Hands, hoses and door frames must be kept off the wheels on the right side of a tracked firefighting robot by an outer shield. It lies on a 2 mm steel backing plate over three posts with M6 threads in their ends; from the front post, the second is 330 mm further back and 92 mm higher, the third 550 mm back and 57 mm higher. The floor is 228 mm below the front post, the track reaches 296 mm ahead of it, 882 mm behind and 215 mm above, its face runs 5 to 10 mm inside the shield, and the shield may stand out 70 mm. The track is a band 20 mm thick; the wheels inside it reach 276 mm ahead of the front post, 862 mm behind, 195 mm above and 208 mm below, and the sprocket at the rear lies 32 mm inside the shield at its hub and 42 mm at its rim. The shield must survive a 300 N shove anywhere, heat and washing, 100 times a year.

The posts already set the distance from the track, so the guard can stay flat: one laser-cut profile in 6 mm 5052-H32, with no forming tool. This alloy resists wet service and is light to take off: the guard weighs about 5.6 kg, and three screws free it when the track behind it must be tensioned.

The profile is about 1,150 mm long and 350 mm high, and covers the running gear from end to end. All corners are rounded to 40 mm or more, so that hoses and door frames slide past.

A narrower guard, with a lobe over the front wheels and a band across the upper part of the running gear, would not keep hands off the wheels. Even with the backing plate, it would leave over 100 mm of each of the last three road wheels open, and also the front half of the idler, most of the small wheel below it and the upper halves of the two top rollers. So the profile follows the track's band at front, top and rear, 4 mm past the wheels' rims, and its lower edge runs level, 150 mm below the front post. Round the small wheel, and from there to the lower edge, it instead stops 15 mm inside the rims: that wheel gives 30 mm on its spring, and an edge further out would pass the 20 mm band and strike kerbs.

The lowest 58 mm of the road wheels must stay open, as they rise about 50 mm on their springs. There, and at the strip left open at the small wheel, the guard does not keep hands off. A warning beside both places tells people to keep their hands away while the tracks turn. It is stencilled in white, in the same kind of paint as the guard's, so that it bears the same heat and washing.

The worst shove is at the rear end, 316 mm past the last post. There 300 N makes 95 N m on a section 344 mm high, less its countersink: about 48 MPa, against a yield near 190. Even if only half that height bore it, the stress would be about 100 MPa. The end lies over the edge of the belt, 5 to 10 mm outside it: it bends in no further than that, leans on the belt and springs back.

Three countersunk M6 holes keep the heads flush. The long edges have a 0.3 mm chamfer for the hands.

The model, in FreeCAD:

```python
"""Right guard. x points forward, y up from the floor and z outward from the backing plate; the front post is at x = 300, y = 228.
The listed points are those of the left guard, whose x points backward; it is mirrored at the end."""

import math
import FreeCAD as App
import Part
from FreeCAD import Vector

DOWN = Vector(0, 0, -1)
CLEAR = {3: 3.4, 4: 4.5, 5: 5.5, 6: 6.6, 8: 9, 10: 11}
EDGE_BREAK = 0.3  # chamfer on the long edges, which a hand meets


def countersunk(points, along, m, depth):
    """Cutters for countersunk clearance holes, which start 0.5 outside the face."""
    cutters = []
    sink = 2.24 * m
    for point in points:
        start = point - along * 0.5
        cutters.append(Part.makeCylinder(CLEAR[m] / 2, depth + 1, start, along))
        cutters.append(Part.makeCone(sink / 2 + 0.5, 1, sink / 2 - 0.5, start, along))
    return cutters


GUARD_SHELL_T = 6
GUARD_POSTS = [(-300, 228), (30, 320), (250, 285)]
# The edge runs 4 past the wheels' rims, but 15 inside them at the small front wheel, which gives on its spring. The level lower edge lets the road wheels rise.
# White warnings are stencilled on the paint, above the lower edge and beside the small wheel
GUARD_SHELL = [(-667, 414, 94), (-185, 427, 1000), (235, 427, 59), (635, 295, 94), (448, 78, 40), (-367, 78, 55), (-456, 124, 40)]


def guard_holes():  # flush heads, painted over
    return countersunk([Vector(y, z, GUARD_SHELL_T) for y, z in GUARD_POSTS], DOWN, 6, GUARD_SHELL_T)


def outline(corners):
    """A face through corners (u, v, radius)."""
    points = [Vector(u, v, 0) for u, v, radius in corners]
    arcs = []
    for i, (u, v, radius) in enumerate(corners):
        corner = points[i]
        back = (points[i - 1] - corner).normalize()
        ahead = (points[(i + 1) % len(points)] - corner).normalize()
        inward = (back + ahead).normalize()
        half = back.getAngle(ahead) / 2
        setback = radius / math.tan(half)
        middle = corner + inward * (radius / math.sin(half) - radius)
        arcs.append((corner + back * setback, middle, corner + ahead * setback))
    edges = []
    for i, arc in enumerate(arcs):
        edges.append(Part.Arc(*arc).toShape())
        edges.append(Part.LineSegment(arc[2], arcs[(i + 1) % len(arcs)][0]).toShape())
    return Part.Face(Part.Wire(edges))


def make_left_guard():
    shell = outline(GUARD_SHELL).extrude(Vector(0, 0, GUARD_SHELL_T))
    # the edges around both broad faces; the upright ones are centred at half the thickness
    rims = [e for e in shell.Edges if abs(e.CenterOfMass.z - GUARD_SHELL_T / 2) > 1]
    shell = shell.makeChamfer(EDGE_BREAK, rims)
    return shell.cut(guard_holes())


result = make_left_guard().mirror(Vector(0, 0, 0), Vector(1, 0, 0))
Part.show(result)
```
